- A generator's exhaust pipe passes upright through its painted sheet-steel roof. This part keeps the pipe's heat from the rubber collar that seals the roof.
- Pipe: outside 60.3 mm, at about 300 °C.
- Roof: the hole can be up to 105 mm in diameter.
- Collar: silicone, good for about 200 °C. It grips this part from 21 to 30 mm above the roof, and its bore will be moulded to suit.
- A flat ring on the pipe, 45 mm above the roof, carries this part and closes it at the top.
- Rain, exhaust soot and constant heating and cooling.
- 300 a year.

The collar can't touch a 300 °C pipe, so it needs a cooler surface to grip. A wider tube hung round the pipe provides one, with still air between them.

Tube of 88.9 x 1.5 mm leaves an air gap of 12.8 mm all round the pipe, and 8 mm to the edge of the roof's hole. The thin wall also slows the heat that comes down from the ring, which is the only place where sleeve and pipe are joined. But the collar's grip begins only 15 mm below the ring. By a rough sum the ring's edge is at 235 °C and the sleeve well below it at 160 °C; 15 mm down, over half of that difference is left, which puts the collar's upper edge at about 200 °C. That leaves the silicone no margin.

At 70 mm long it hangs from the ring to 25 mm below the roof's surface. That shields both the collar and the cut edge of the painted sheet. The lower end stays open.

Stainless 304 stands the heat and the wet even where its paint is scratched. A straight saw cut at each end is all the cutting. To give the collar a margin, the ring must go up to 75 mm above the roof and the sleeve must grow to 100 mm, which by the same sum brings the collar to about 175 °C. The collar's temperature is to be measured at full load.

The model, in FreeCAD:

```python
"""Stack sleeve. It hangs round the exhaust pipe from the flat ring, and its air gap keeps the pipe's heat from the roof's collar.
z = 0 is its top end, under the ring and 45 mm above the roof."""

import FreeCAD as App
import Part
from FreeCAD import Vector

SLEEVE_D = 88.9
SLEEVE_WALL = 1.5
SLEEVE_L = 70

base = Vector(0, 0, -SLEEVE_L)
outer = Part.makeCylinder(SLEEVE_D / 2, SLEEVE_L, base)
bore = Part.makeCylinder(SLEEVE_D / 2 - SLEEVE_WALL, SLEEVE_L, base)

result = outer.cut(bore)
Part.show(result)
```
